This part closes the front of a robot axis motor and bolts it to the arm. We need 12,000 a year. Datum: mounting face z = 0, z rearward, millimetres.

- Arm: register 130 j6, 3.5 high; four M10 screws on a 165 circle at 45°, driven from behind, washers 18 across.
- Ball bearing 72 x 17, front face at z = 13.5, free to slide. Ahead of it lie a wave spring in 1.5 of room and a DIN 472 ring, 72 x 2.5.
- Stator stack at z = 35: a 155 square, corners cut back through (77.5, 39), (52, 52), (39, 77.5).
- Four M6 screws from the rear at (70, -35) and its quarter turns reach 21.4 past that face, inside 8 mm sleeves standing out 7.5.
- Winding parts, radius 43.5 to 68, reach forward to z = 21.5; four 6.4 mm bosses on them, at (59.3, 34.3) and its quarter turns, to z = 17; the rotor, radius 42.4, to z = 30.

Loads: 2,040 N radial at the bearing, 50 Nm, 7.5 kN per M6 screw. Splashes.

The part joins a register, a bearing seat and a screw face in one thin-walled body, so I die-cast it in A380 and machine only the working faces. Flange face, spigot and bearing seat are turned in one chucking, which keeps them concentric.

The flange is 12 mm thick. Behind it the body follows the stack's section, and each corner V is eased to 18.6 mm round its hole so that the M10 washer sits flat. Walls are about 4 mm, but at each eased V the wall thins to 2.9 mm by the stack. A dish inside the spigot, its floor 4.5 mm behind the mounting face, keeps the metal even; without it there would be 12 mm of solid alloy behind the spigot's face. Eight 3 mm ribs carry the bearing load from the hub to the outer wall. The hub ends at z = 29, 1 mm short of the rotor.

Each M6 hole starts with an 8 mm bore, 9 mm deep, for the sleeve. The thread follows, and the screw grips about 12 mm of it, two diameters, which aluminium needs at 7.5 kN.

CAD program (build123d, mm):

```python
"""Front shield."""

import math
from functools import cache
from build123d import *

HALF, FLAT, VALLEY, EDGE_R = 77.5, 39, 52, 8
LOBE_OUT, LOBE_ALONG = 70, 35
WALL = 4
STOCK = 0.6  # on the machined faces of the castings
LEAD = 0.5  # lead-in chamfers
POCKET_DRAFT, ROOM_R, ROOT_R, RIB = 2.5, 3, 1, 3
FLANGE_T, FLANGE_DIAGONAL, FLANGE_R, FLANGE_DRAFT = 12, 186, 5, 1.5
BOLT_CIRCLE, BOLT_HOLE, BOLT_SINK_D = 165, 11, 12.5
WASHER_ROOM_D = 18.6  # each V is eased for a washer ISO 7092 M10
SPIGOT_D, SPIGOT_H = 130, 3.5
DISH_D, DISH_FLOOR, DISH_R, DISH_LEAN = 121, 4.5, 4, 0.6
NOSE_D, NOSE_AT = 80, 1.5
FRONT_L, FRONT_PARTING, FRONT_GROW, FRONT_DRAFT = 35, 8, 0.2, 0.9
FRONT_FLOOR, FRONT_HUB_D, FRONT_HUB_END, FRONT_RIB_END = 5, 84, 29, 17
FRONT_TAP_DEPTH, FRONT_DRILL_DEPTH, FRONT_CORE_DEPTH, FLANGE_POCKET_DEPTH, BOLT_BOSS_D = 23.5, 26.5, 20, 6, 17
SLEEVE_D = 8
FRONT_SLEEVE_SEAT = 9
TIE_BOSS_R = 7.5
HOUSING_ROOM_DRAFT = 1.8
FRONT_OD = 72
FRONT_BEARING_AT = 13.5
CIRCLIP_T, CIRCLIP_GROOVE_D, CIRCLIP_GROOVE_W = 2.5, 75, 2.65  # DIN 472
WAVE_ROOM = 1.5
PAD_RIB_Y = 73
PAD_RIB_R = 2.6
PLUG_SCREWS = 22.6
CIRCLIP_AT = FRONT_BEARING_AT - WAVE_ROOM - CIRCLIP_T
QUARTERS = (0, 90, 180, 270)


def tan(degrees):
    return math.tan(math.radians(degrees))


def turned(point, degrees):
    c, s = math.cos(math.radians(degrees)), math.sin(math.radians(degrees))
    return (point[0] * c - point[1] * s, point[0] * s + point[1] * c, *point[2:])


def circle_of(radius, count, start=0):
    return [turned((radius, 0), start + 360 * k / count) for k in range(count)]


TIE_LOBES = [turned((LOBE_OUT, -LOBE_ALONG), a) for a in QUARTERS]
LUG_LOBES = [turned((LOBE_OUT, LOBE_ALONG), a) for a in QUARTERS]
BODY_CORNERS = [turned(p, a) for a in QUARTERS for p in ((HALF, FLAT), (VALLEY, VALLEY), (FLAT, HALF))]
BOLT_HOLES = circle_of(BOLT_CIRCLE / 2, 4, 45)


def outline(corners, plane=Plane.XY):
    """A polygon with its corners rounded."""
    with BuildSketch() as sketch:
        Polygon(*[c[:2] for c in corners], align=None)
        for x, y, *radius in corners:
            if radius:
                fillet(sketch.vertices().sort_by_distance((x, y, 0))[0], radius[0])
    return plane * sketch.sketch


def half_section(*corners):
    """A profile in (radius, z), to be revolved about Z."""
    return outline(corners, Plane.XZ)


def discs(places, diameter, z=0):
    with BuildSketch(Plane.XY.offset(z)) as sketch:
        with Locations(*places):
            Circle(diameter / 2)
    return sketch.sketch


def lobed(grow=0, z=0):
    """The body's section, grown all round."""
    with BuildSketch(Plane.XY.offset(z)) as sketch:
        Polygon(*BODY_CORNERS, align=None)
        fillet(sketch.vertices(), EDGE_R)
        if grow:
            offset(amount=grow)
    return sketch.sketch


def room(grow, tie_boss, lug_boss=0, z=0, pad=None):
    """The inside of the casting: the section less the bosses for the M6 screws. This part leaves lug_boss and pad unused."""
    with BuildSketch(Plane.XY.offset(z)) as sketch:
        add(lobed(grow - ROOM_R))
        add(discs(TIE_LOBES, 2 * (tie_boss + ROOM_R)), mode=Mode.SUBTRACT)
        if lug_boss:
            add(discs(LUG_LOBES, 2 * (lug_boss + ROOM_R)), mode=Mode.SUBTRACT)
        if pad:
            add(discs([(pad + side * PLUG_SCREWS / 2, PAD_RIB_Y) for side in (-1, 1)], 2 * (PAD_RIB_R + ROOM_R)), mode=Mode.SUBTRACT)
        offset(amount=ROOM_R)
    return sketch.sketch


def flange_outline(z):
    half = HALF + FRONT_GROW
    flat = (FLANGE_DIAGONAL / 2 + FRONT_GROW) * math.sqrt(2) - half
    return outline([turned(p, a) for a in QUARTERS for p in ((half, flat, FLANGE_R), (flat, half, FLANGE_R))], Plane.XY.offset(z))


def flange_pockets():
    """Beside each fixing hole, in the back of the flange."""
    with BuildSketch(Plane.XY.offset(FLANGE_T)) as sketch:
        add(flange_outline(0))
        offset(amount=-RIB - 1.5)
        add(lobed(2), mode=Mode.SUBTRACT)
        add(discs(BOLT_HOLES, BOLT_BOSS_D + 3), mode=Mode.SUBTRACT)
        offset(amount=1.5)
    return sketch.sketch


def root_edges(part, z):
    """The edges round the floors that lie at z."""
    return part.faces().filter_by(Plane.XY).filter_by(lambda face: abs(face.center().Z - z) < 0.01).edges()


def ribs(start, ends, z):
    """Radial ribs from a hub: ends gives each one's angle and outer radius."""
    with BuildSketch(Plane.XY.offset(z)) as sketch:
        for angle, end in ends:
            with Locations(turned(((start + end) / 2, 0), angle)):
                Rectangle(end - start, RIB, rotation=angle)
    return sketch.sketch


RIB_ENDS = [(a, HALF - 2) for a in QUARTERS] + [(a + 45, VALLEY * math.sqrt(2) - 2) for a in QUARTERS]


def blind_hole(diameter, depth, drill, drill_depth, mouth=0):
    """A tapped or reamed hole along -Z from z = 0, with the drilled hole and its point below it."""
    top = [(diameter / 2 + mouth, 0), (diameter / 2, -mouth)] if mouth else [(diameter / 2, 0)]
    with BuildPart() as hole:
        revolve(half_section((0, 0), *top, (diameter / 2, -depth), (drill / 2, -depth), (drill / 2, -drill_depth), (0, -drill_depth - drill / 2 / tan(70))), Axis.Z)
    return hole.part


@cache
def front_shield_casting():
    rear, hub = FRONT_L + STOCK, FRONT_OD / 2 - STOCK
    dish_back = DISH_FLOOR + WALL
    with BuildPart() as shield:
        extrude(flange_outline(FRONT_PARTING), FRONT_PARTING + STOCK, dir=(0, 0, -1), taper=FLANGE_DRAFT)
        chamfer(shield.edges().group_by(Axis.Z)[0], STOCK + LEAD)
        extrude(flange_outline(FRONT_PARTING), FLANGE_T - FRONT_PARTING, dir=(0, 0, 1), taper=FRONT_DRAFT)
        extrude(lobed(FRONT_GROW, FRONT_PARTING), rear - FRONT_PARTING, dir=(0, 0, 1), taper=FRONT_DRAFT)
        extrude(room(-WALL, TIE_BOSS_R, z=rear), rear - FRONT_FLOOR, dir=(0, 0, -1), taper=HOUSING_ROOM_DRAFT, mode=Mode.SUBTRACT)
        revolve(half_section((0, 0), (DISH_D / 2 + WALL + 1, 0), (DISH_D / 2 + WALL, dish_back, 2), (FRONT_HUB_D / 2, dish_back, 2),
                             (FRONT_HUB_D / 2 - 1, FRONT_HUB_END, 1), (0, FRONT_HUB_END)), Axis.Z)  # bearing hub
        fillet(root_edges(shield.part, FRONT_FLOOR), ROOT_R)
        extrude(ribs(FRONT_OD / 2 + 2, RIB_ENDS, FRONT_FLOOR - 1), FRONT_RIB_END - FRONT_FLOOR + 1, dir=(0, 0, 1), taper=POCKET_DRAFT)
        extrude(discs([(0, 0)], SPIGOT_D + 3 * STOCK), SPIGOT_H + STOCK, dir=(0, 0, -1), taper=3)
        front = -SPIGOT_H - STOCK
        revolve(half_section((0, front), (DISH_D / 2, front), (DISH_D / 2 - DISH_LEAN, DISH_FLOOR, DISH_R), (NOSE_D / 2 + DISH_LEAN, DISH_FLOOR, 1),
                             (NOSE_D / 2, NOSE_AT - STOCK), (hub, NOSE_AT - STOCK), (hub - 0.3, FRONT_PARTING), (hub + 0.4, FRONT_HUB_END), (0, FRONT_HUB_END)), Axis.Z, mode=Mode.SUBTRACT)
        for way, depth in ((-1, FRONT_PARTING + STOCK), (1, FLANGE_T - FRONT_PARTING)):
            extrude(discs(BOLT_HOLES, BOLT_HOLE - 1.5, FRONT_PARTING), depth, dir=(0, 0, way), taper=-4, mode=Mode.SUBTRACT)
        extrude(discs(BOLT_HOLES, WASHER_ROOM_D, FLANGE_T), rear - FLANGE_T, dir=(0, 0, 1), taper=-FRONT_DRAFT, mode=Mode.SUBTRACT)
        extrude(flange_pockets(), FLANGE_POCKET_DEPTH, dir=(0, 0, -1), taper=4, mode=Mode.SUBTRACT)
        extrude(discs(TIE_LOBES, SLEEVE_D - STOCK, rear), FRONT_SLEEVE_SEAT, dir=(0, 0, -1), taper=4, mode=Mode.SUBTRACT)  # cored for the drills
        extrude(discs(TIE_LOBES, 4.9, rear - FRONT_SLEEVE_SEAT), FRONT_CORE_DEPTH, dir=(0, 0, -1), taper=HOUSING_ROOM_DRAFT, mode=Mode.SUBTRACT)
    return shield.part


bore, groove, groove_at = FRONT_OD / 2, CIRCLIP_GROOVE_D / 2, CIRCLIP_AT + CIRCLIP_T - CIRCLIP_GROOVE_W
with BuildPart() as shield:
    add(front_shield_casting())
    revolve(half_section((FLANGE_DIAGONAL, 0), (SPIGOT_D / 2, 0, 0.4), (SPIGOT_D / 2, -SPIGOT_H + LEAD), (SPIGOT_D / 2 - LEAD, -SPIGOT_H), (NOSE_D / 2 + 2, -SPIGOT_H),
                         (NOSE_D / 2 + 2, NOSE_AT), (bore + LEAD, NOSE_AT), (bore, NOSE_AT + LEAD),
                         (bore, groove_at), (groove, groove_at), (groove, groove_at + CIRCLIP_GROOVE_W), (bore, groove_at + CIRCLIP_GROOVE_W),
                         (bore, FRONT_HUB_END - LEAD), (bore + 2 * LEAD, FRONT_HUB_END + LEAD), (0, FRONT_HUB_END + LEAD), (0, -10), (FLANGE_DIAGONAL, -10)), Axis.Z, mode=Mode.SUBTRACT)
    split(bisect_by=Plane.XY.offset(FRONT_L), keep=Keep.BOTTOM)
    with Locations(Plane.XY.reverse()), Locations(*BOLT_HOLES):
        CounterSinkHole(BOLT_HOLE / 2, BOLT_SINK_D / 2, FLANGE_T + 1, 90)
    with Locations(Plane.XY.offset(FRONT_L)), Locations(*TIE_LOBES):
        add(blind_hole(6, FRONT_TAP_DEPTH, 5, FRONT_DRILL_DEPTH), mode=Mode.SUBTRACT)
        CounterSinkHole(SLEEVE_D / 2, SLEEVE_D / 2 + LEAD, FRONT_SLEEVE_SEAT, 90)

result = shield.part
```
